Needed: the cover that closes the lower front, and equally the lower rear, of an indoor robot 500 mm wide. It gets bumped by feet and trolley wheels, and comes off whenever the scanner behind it is levelled.

Heights are from the floor plate's underside, which is 23 mm above the ground; depths are from the body's end face.
- Corner pieces leave 436 mm between them. Behind the cover their wings reach 12 mm inward, 2.2 mm deep.
- A rib 10 mm from the middle backs the cover, 2.3 mm deep.
- The floor plate's edge is 4.5 mm deep. It has M3 threads 13 mm deep, at the middle and 170 mm to each side.
- A light plate closes the top at 102 mm.
- Nothing may hang lower than 5 mm under the floor plate.
- 80 a year.

One bend is enough. A 103.5 mm upright makes the face, and a 22 mm flange goes under the floor plate, where three screws hold it from below. No screw shows on the face, and one cover comes off without touching its neighbours.

I use 2 mm 5052 aluminium, laser-cut, bent and painted black. It bends without cracking at a 2 mm inside radius and doesn't rust where the paint gets scratched. Alone it would dent, but the rib stands 0.3 mm behind it and the corner wings 0.2 mm, so a knock near them soon reaches the chassis. Between the rib and each wing about 200 mm of the face has nothing behind it, and a hard kick there can still dent it.

The cover is 434.6 mm long, which leaves an even 0.7 mm gap at each corner. Its holes are 4 mm for M3 screws, so it can be shifted 0.5 mm each way to make those gaps equal. The flange hangs 2 mm under the floor plate and the screw heads under 2 mm more.

The upright ends at 101.5 mm, which leaves a 0.5 mm gap under the light plate. If it were 104 mm tall it would stand hard against that plate, and a cover bent a few tenths too tall couldn't seat its flange on the floor plate.

The model, in CadQuery:

```python
"""End skirt.

y is the depth from the body's end face. z = 0 is the flange's underside, 2 mm below the floor plate's.
SKIRT_Z and LIGHT_Z are heights above the ground.
"""

import cadquery as cq

WIDTH = 500
SEAM, SEAM_GAP = 32, 0.7  # where a corner piece ends
SKIRT_Z, SKIRT_T, SKIRT_FLANGE, SKIRT_SCREW, SKIRT_HOLE = 21, 2, 22, 13, 4
LIGHT_Z, LIGHT_GAP = 125, 0.5  # the gap lets a cover that is bent a little tall seat its flange

END_HALF = WIDTH / 2 - SEAM - SEAM_GAP
END_SKIRT_SCREWS = (-170, 0, 170)

t = SKIRT_T
height = LIGHT_Z - LIGHT_GAP - SKIRT_Z
panel = (
    cq.Workplane("YZ")
    .polyline([(0, 0), (SKIRT_FLANGE, 0), (SKIRT_FLANGE, t), (t, t), (t, height), (0, height)])
    .close()
    .extrude(END_HALF, both=True)
)
panel = panel.edges(cq.selectors.NearestToPointSelector((0, t, t))).fillet(t)
panel = panel.edges(cq.selectors.NearestToPointSelector((0, 0, 0))).fillet(2 * t)

holes = (
    cq.Workplane("XY")
    .pushPoints([(x, SKIRT_SCREW) for x in END_SKIRT_SCREWS])
    .circle(SKIRT_HOLE / 2)
    .extrude(t)
)
panel = panel.cut(holes)  # wide, to line the skirt up

result = panel
```
